We need a closure for the open ends of a pair of ceiling rails in an X-ray room. It hides the channels, keeps dust out and ties the two ends together visually.

The rails are parallel, each 70 mm wide and 90 mm high, and their outer faces are 1,500 mm apart. Each outer face has two M6 threads, 20 mm from the rail's end, at 36 and 72 mm above its underside. Both rails end flush. Rubber stops inside the rails catch the moving bridge, so the closure takes no impact, only its own weight, a cleaner's hand and, at one end of the rails, the pull of a sensor's wire, about 10 N. This draw-wire sensor rides on the bridge and measures its travel. Its wire ends on the inside of the closure's floor, 44 mm above the rails' underside and 104 mm in from the outer face of the rail that is on the left when seen from outside.

It must come off with the rails in place, since the bridge is rolled in from the end. The room is dry and surfaces are wiped with disinfectant. 240 a year.

The part spans 1,500 mm, carries no more than the end of a sensor's wire and is seen from below. A folded tray in 2 mm 5052 aluminium does this in one piece: laser-cut, four walls bent up, then painted.

Outside it measures 1,504 × 94 × 45 mm. The inside is 1,500 × 90 mm, size for size with the rails, so the bends must be held well or the walls sprung on. The long walls run over the corners and the short ones stop 0.5 mm inside them, which closes the corners without welding, all but a bend relief at the floor, 4 mm square and 6 mm high. A dab of sealant after painting keeps the dust out there.

The rails end 2 mm short of the floor, so uneven saw cuts don't hold the tray off. That puts the holes 24 mm from its outer face. They sit in the short walls, 6.6 mm wide for M6, and the screws go in from the sides. Four screws free the whole bar, once the sensor's wire is off.

A plain floor would give that wire nothing to pull on, and the sensor couldn't measure. So the floor has a hole of 4.5 mm, at x = 646 and y = -1 in the program, for an M4 screw and nut that hold the wire's eye. The bar at the other end has the same hole, filled with the same screw. Whoever takes the bar off unscrews the wire first and leads it back by hand, since it whips into the sensor if let go.

CAD program (build123d, mm):

```python
"""Rail end bar. The floor's outer face lies on z = 0, and z points along the rails; y points up, from the middle of the rails' height."""

import math
from build123d import *

X, Y, Z = Vector(1, 0, 0), Vector(0, 1, 0), Vector(0, 0, 1)
CUT = Mode.SUBTRACT
CLEAR = {3: 3.4, 4: 4.5, 5: 5.5, 6: 6.6, 8: 9, 10: 11, 12: 13.5}  # ISO 273 medium
RAIL_H = 90
CAP_T, CAP_DEPTH, CAP_SCREW_IN, CAP_SCREW_V = 2, 45, 20, (36, 72)
RAIL_Y = (-250, 1250)
WIRE_IN, WIRE_V = 104, 44  # the end of the sensor's wire: inward from the rail's outer face, and up from its underside


def at(point, z_dir=Z, x_dir=None):
    """A place at point, with its z along z_dir."""
    z_dir = Vector(z_dir).normalized()
    return Location(Plane(Vector(point), x_dir or (Y if abs(z_dir.X) > 0.9 else X), z_dir))


def sketch(plane, corners):
    """An outline through corners (u, v) or (u, v, radius)."""
    with BuildSketch(plane) as outline:
        with BuildLine():
            Polyline(*[c[:2] for c in corners], close=True)
        make_face()
        for radius in {c[2] for c in corners if len(c) > 2 and c[2]}:
            spots = [c[:2] for c in corners if len(c) > 2 and c[2] == radius]
            fillet([v for v in outline.vertices() if any(math.dist((v.X, v.Y), s) < 1e-4 for s in spots)], radius)
    return outline.sketch


def prism(plane, corners, start, end, mode=Mode.ADD):
    extrude(sketch(plane.offset(start), corners), amount=end - start, dir=plane.z_dir, mode=mode)


def block(x0, x1, y0, y1, z0, z1, mode=Mode.ADD):
    with Locations(((x0 + x1) / 2, (y0 + y1) / 2, (z0 + z1) / 2)):
        Box(abs(x1 - x0), abs(y1 - y0), abs(z1 - z0), mode=mode)


def rods(d, points, way, length, mode=Mode.ADD):
    with Locations(*[at(p, way) for p in points]):
        Cylinder(d / 2, length, align=(Align.CENTER, Align.CENTER, Align.MIN), mode=mode)


def holes(d, points, way, depth):
    rods(d, points, way, depth, CUT)


def folded(plane, path, t, r, start, end):
    """Sheet of thickness t along a path that is its right-hand face, with inside radius r."""
    spots = [Vector(*p) for p in path]
    ways = [(b - a).normalized() for a, b in zip(spots, spots[1:])]
    right, left = [], []
    for spot, a, b in zip(spots, ways[:1] + ways, ways + ways[-1:]):
        turn, other = a.cross(b).Z, spot + Z.cross(a + b) * (t / (1 + a.dot(b)))
        right.append((spot.X, spot.Y, 0 if abs(turn) < 1e-6 else r + t * (turn > 0)))
        left.append((other.X, other.Y, 0 if abs(turn) < 1e-6 else r + t * (turn < 0)))
    prism(plane, right + left[::-1], start, end)


def pan(x, y, depth, t):
    """A tray of half sizes x and y, its floor on z = 0, four walls folded up; the long walls close the corners."""
    bend = 2 * t
    folded(Plane.YZ, [(-y, depth), (-y, 0), (y, 0), (y, depth)], t, t, bend - x, x - bend)
    folded(Plane.XZ, [(-x, depth), (-x, 0), (x, 0), (x, depth)], t, t, bend - y, y - bend)
    for s in (-1, 1):
        block(-x, x, s * y, s * (y - t), bend + t, depth)
        block(s * x, s * (x - t), t + 0.5 - y, y - t - 0.5, bend + t, depth)


span = RAIL_Y[1] - RAIL_Y[0]

with BuildPart() as part:
    pan(span / 2 + CAP_T, RAIL_H / 2 + CAP_T, CAP_DEPTH, CAP_T)
    for s in (-1, 1):
        holes(CLEAR[6], [(s * span / 2, v - RAIL_H / 2, 2 * CAP_T + CAP_SCREW_IN) for v in CAP_SCREW_V], s * X, CAP_T)
    holes(CLEAR[4], [(span / 2 - WIRE_IN, WIRE_V - RAIL_H / 2, 0)], Z, CAP_T)  # for the screw that holds the wire's eye

result = part.part
```
